All cables of a robot arm plug in at the rear of its base. This piece encloses the space between the cast base and the plate that carries the sockets and two circuit boards.

Positions are height above the base's foot, then distance either side of the centre line.

- Base face and socket plate are parallel and 83 mm apart. A 1 mm seal lies at each joint.
- Both have the same outline: 160 mm wide, from height 40 to 170. The corners are cut from (40, 58) to (75.2, 80) and from (148, 80) to (170, 58), and rounded 8 mm. Only the cast face also swells toward the centre line, for draft: by 1.4 mm at the middle of its top and bottom edges.
- Four M5 screws run from the plate into the base at (78, ±72) and (162, ±55). A 10 mm earthing washer surrounds each at both joints.
- The boards fill heights 99 to 151, up to 68 mm either side.
- Indoors, wiped daily; 200 a year.

Every feature runs straight from base to plate, so one extruded section does the whole job. It is 6063-T6, sawn to 83 − 2 × 1 = 81 mm and painted. No pocket has to be milled.

The outside follows the plate's outline, and the base's except for its draft: there the casting stands up to 1.4 mm proud at top and bottom. A 4 mm wall, 3.5 mm on the two lower slopes, leaves a room 152 mm wide and 122 mm high, which clears the boards.

The four screws pass through channels in the section. Each is 14 mm across with a 6 mm hole. It stiffens the wall, carries the clamping force from end to end, and gives the 10 mm washer a full seat with 2 mm to spare all round. The washers can bite through the paint there and earth the box. The channels at height 162 end at 155, 4 mm above the boards.

The model, in FreeCAD:

```python
"""Connector box.

x is height above the base's foot, y the distance from the centre line.
z runs rearward from the base's upright axis; the base's face lies at 143.
"""

import FreeCAD as App
import Part
from FreeCAD import Vector

GASKET = 1
BOX_HALF, BOX_LOW, BOX_TOP, BOX_BEVEL, BOX_SEAM, BOX_END = 80, 40, 170, 22, 143, 226


def rod(d, z0, z1, at=(0, 0)):
    base = Vector(at[0], at[1], z0)
    cylinder = Part.makeCylinder(d / 2, z1 - z0, base)
    # turn the cylinder's seam towards the nearest side wall
    return cylinder.rotated(base, Vector(0, 0, 1), 90 if at[1] > 0 else -90)


def prism(corners, z0, z1, r=0):
    points = [Vector(x, y, z0) for x, y in corners]
    face = Part.Face(Part.makePolygon(points + points[:1]))
    solid = face.extrude(Vector(0, 0, z1 - z0))
    if r:
        upright = [e for e in solid.Edges if e.BoundBox.ZLength > 1]
        solid = solid.makeFillet(r, upright)
    return solid


def flipped(points):
    """The same points on the other side of the centre line."""
    return tuple((p[0], -p[1], *p[2:]) for p in points)


def box_outline(inset=0):
    """The connector box seen from behind: x is height."""
    low, top, half, bevel = BOX_LOW + inset, BOX_TOP - inset, BOX_HALF - inset, BOX_BEVEL - 0.6 * inset
    side = [(low, half - bevel), (low + 1.6 * bevel, half), (top - bevel, half), (top, half - bevel)]
    return [*flipped(side), *side[::-1]]


BOX_SCREWS = [(u, way * v) for u, v in ((BOX_LOW + 38, BOX_HALF - 8), (BOX_TOP - 8, BOX_HALF - BOX_BEVEL - 3)) for way in (1, -1)]
BOX_WALL = 4
z0 = BOX_SEAM + GASKET
z1 = BOX_END - GASKET
hole = 6

box = prism(box_outline(), z0, z1, 8)
box = box.cut(prism(box_outline(BOX_WALL), z0, z1, 5))
box = box.multiFuse([rod(14, z0, z1, p) for p in BOX_SCREWS]).removeSplitter()
box = box.cut([rod(hole, z0, z1, p) for p in BOX_SCREWS])

result = box
Part.show(result)
```
